- Covers the electronics in a spraying drone's nose against rain, spray and sun.
- Datum: aircraft centre, y forward, z = 0 on the deck it stands on.
- Under it: flight controller 54 × 40 mm at (0, 171), top at z = 43; satellite receiver, 38 mm across, its top edge rounded to 4 mm, at (58, 201), top at z = 68; two modules 14 mm high at (±60, 171).
- An equipment tray, its top at z = 25, leaves forward through the front at y = 230 by a neck 47 mm wide. An arm's hinge, 46 mm wide there, fills the height below it.
- Bolt heads, 7 mm across and 4 mm high, at (±105.2, 144) and (±92.7, 176.7).
- Behind it a tank slides straight up and down. Its front is flat at y = 140; its flanks run from (±54, 150) to (±130, 52).
- M3 threads in the deck at (±119.5, 104) and (±100, 209).
- Loads: rotor wash and careless hands.
- It comes off for service. Yearly need: 2,000.

The canopy lives in sunlight, so I mould it in ASA, which keeps its colour and toughness outdoors. The wall is 2.2 mm.

Its roof falls 19° toward the nose and just clears the satellite receiver, and its flanks are bevelled. The outer walls lean 3°, so the shell leaves a plain two-part mould. The rear wall follows the tank's nose 4 to 5 mm away, so the tank lifts out without rubbing.

Openings rise from the bottom edge, where the mould can form them without slides. One, 52 mm wide and 26 mm high, lets the tray's neck through. One on each side, 12 mm long and 6 mm high, clears the bolt head at y = 144, which would otherwise touch the wall. The head at y = 176.7 stands 4 mm clear of the wall and needs none. I keep these side openings small because the wash could drive spray to the electronics through one that ran past both heads, 66 mm long and 9 mm high. The front rib on each flank runs down to the bottom edge, as the rear one does; if it ended higher, it would catch in the mould.

Four flat ears take the screws from outside, within reach of a driver. Inside corners have 1.1 mm fillets. Two pointed ribs run up each flank.

The model, in build123d:

```python
"""Canopy. x and y as in the brief; the deck it stands on, the brief's z = 0, lies at z = 452 here."""

import math
from functools import cache
from build123d import *

DRAFT = 0.6
CLEAR_M3 = 3.4
LEVEL, STEP = 450, 25
DECK_T = 2
CANOPY_SCREWS = [(s * x, y) for s in (-1, 1) for x, y in ((119.5, 104), (100, 209))]
TRAY_Z = LEVEL + STEP
NOSE_GAP = 49
COVER_WALL = 2.2
COVER_FILLET = COVER_WALL / 2  # in the inside corners
CANOPY_Z, CANOPY_LEAN = LEVEL + DECK_T, 3
CANOPY_HALF = [(113, 90), (112, 140), (92, 224), (42, 230)]
CANOPY_RIBS = [(112.7, 104, CANOPY_Z, 476), (106, 163, CANOPY_Z, 484)]  # from the bottom edge, or they would catch in the mould
CANOPY_NOTCH = [(122, 68), (64, 143)]
CANOPY_ROOF, CANOPY_SLOPE, CANOPY_BEVEL = (80, 573), 19, 35  # y and z at the rear; degrees to the nose and to the sides


def whole(half):
    """An outline from its right half."""
    return [*half, *[(-x, y) for x, y in reversed(half)]]


def rectangle(w, h, x=0, y=0):
    return [(x - w / 2, y - h / 2), (x + w / 2, y - h / 2), (x + w / 2, y + h / 2), (x - w / 2, y + h / 2)]


def anticlockwise(points):
    area = sum(p[0] * q[1] - q[0] * p[1] for p, q in zip(points, [*points[1:], points[0]]))
    return list(points) if area > 0 else list(points)[::-1]


def inset(points, by):
    """The outline with each side moved inward."""
    corners, out = [Vector(*p) for p in anticlockwise(points)], []
    for a, b, c in zip([corners[-1], *corners], corners, [*corners[1:], corners[0]]):
        m, n = (Vector(0, 0, 1).cross(side).normalized() for side in (b - a, c - b))
        out.append(tuple(b + (m + n) * (by / (1 + m.dot(n))))[:2])
    return out


def outline(points, z=0, r=0, by=0):
    """A flat face at height z with corners rounded to r, moved inward all round."""
    corners = [Vector(x, y, z) for x, y in inset(points, by)]
    if not r:
        return Face(Wire.make_polygon(corners))
    arcs = []
    for a, b, c in zip([corners[-1], *corners], corners, [*corners[1:], corners[0]]):
        m, n = (b - a).normalized(), (c - b).normalized()
        turn = math.atan2(m.cross(n).Z, m.dot(n))
        run = (r - math.copysign(1, turn) * by) * math.tan(abs(turn) / 2)
        arcs.append(Edge.make_tangent_arc(b - m * run, m, b + n * run))
    return Face(Wire([e for arc, after in zip(arcs, [*arcs[1:], arcs[0]]) for e in (arc, Edge.make_line(arc @ 1, after @ 0))]))


def prism(points, z0, z1, r=0, draft=DRAFT, mode=Mode.ADD, plane=Plane.XY):
    """Extrudes the outline from z0 to z1. It narrows by the draft on its way, or widens if that is negative."""
    if not draft:
        return extrude(plane * outline(points, z0, r), z1 - z0, dir=plane.z_dir, mode=mode)
    by = abs(z1 - z0) * math.tan(math.radians(draft))
    return loft([plane * outline(points, z0, r), plane * outline(points, z1, r, by)], ruled=True, mode=mode)


def posts(spots, d, z0, z1, draft=DRAFT, mode=Mode.ADD, plane=Plane.XY):
    """Round bosses or cored holes, d across at z0."""
    h = abs(z1 - z0)
    end = d - 2 * h * math.tan(math.radians(draft))
    with Locations(*[Location(plane) * Pos(x, y, (z0 + z1) / 2) * Rot(0 if z1 > z0 else 180, 0, 0) for x, y in spots]):
        return Cone(d / 2, end / 2, h, mode=mode) if draft else Cylinder(d / 2, h, mode=mode)


def holes(spots, d, z0, z1, plane=Plane.XY):
    return posts(spots, d, z0, z1, 0, Mode.SUBTRACT, plane)


def sharp_edges(part, inside=True):
    """The edges at which two faces meet in an inside corner, or else in an outside one."""
    sides = {}
    for face in part.faces():
        for edge in face.edges():
            sides.setdefault(edge, []).append((face.normal_at(edge @ 0.5), edge % 0.5))
    return [edge for edge, ((n, along), *other) in sides.items() for m, _ in other if n.get_angle(m) > 2 and (n.cross(m).dot(along) < 0) == inside]


ALONG_X = Plane.YZ  # spots are (y, z)


def canopy_body(wall=0):
    """The canopy's outside; with a wall, the room under it."""
    roof = Pos(0, *CANOPY_ROOF) * Rot(-CANOPY_SLOPE, 0, 0)
    top = CANOPY_ROOF[1] + 5
    with BuildPart() as body:
        prism(inset(whole(CANOPY_HALF), wall), CANOPY_Z, top, 0, CANOPY_LEAN)
        split(bisect_by=Plane(roof).offset(-wall), keep=Keep.BOTTOM)
        for s in (1, -1):
            split(bisect_by=Plane(roof * Pos(s * 92, 0, 0) * Rot(0, 0, s * 10) * Rot(0, s * CANOPY_BEVEL, 0)).offset(-wall), keep=Keep.BOTTOM)
        prism(inset(whole([(CANOPY_NOTCH[0][0], 40), *CANOPY_NOTCH]), -wall), CANOPY_Z, top, 0, -1, Mode.SUBTRACT)
    return body.part


def canopy_room():
    """It stops short in the two rear tips, which would close to a knife's edge."""
    with BuildPart() as room:
        add(canopy_body(COVER_WALL))
        split(bisect_by=Plane(Pos(0, CANOPY_HALF[0][1] + COVER_WALL, CANOPY_Z) * Rot(-91 - CANOPY_LEAN, 0, 0)))
        fillet([e for e in sharp_edges(room.part, False) if e.center().Z > CANOPY_Z + 1], COVER_FILLET)
    return room.part


def canopy_openings():
    """Open from below: for the nose hinge, and for the one bolt head on each side that would touch the wall."""
    with BuildPart() as openings:
        prism(rectangle(NOSE_GAP + 3, 30, 0, 232), CANOPY_Z, TRAY_Z + DECK_T + 1, draft=3)
        for s in (1, -1):
            prism([(138, CANOPY_Z), (150, CANOPY_Z), (149, CANOPY_Z + 6), (139, CANOPY_Z + 6)], s * 86, s * 120, draft=0, plane=ALONG_X)
    return openings.part


@cache
def make_canopy():
    with BuildPart() as canopy:
        add(canopy_body())
        fillet([e for e in canopy.edges() if e.center().Z > CANOPY_Z + 1], 2.5)
        for x, y in CANOPY_SCREWS:
            prism(rectangle(18, 11, x - math.copysign(3.5, x), y), CANOPY_Z, CANOPY_Z + COVER_WALL, 3, 1.5)
        fillet(sharp_edges(canopy.part), COVER_FILLET)
        for s in (1, -1):  # pointed ribs on its sides
            for x, y, low, top in CANOPY_RIBS:
                loft([outline(rectangle(4, 7, s * (x + 0.5), y), low), outline(rectangle(1, 1, s * (x - 1.5), y), top)])
        add(canopy_room(), mode=Mode.SUBTRACT)
        add(canopy_openings(), mode=Mode.SUBTRACT)
        holes(CANOPY_SCREWS, CLEAR_M3, CANOPY_Z, CANOPY_Z + COVER_WALL)
    return canopy.part


result = make_canopy()
```
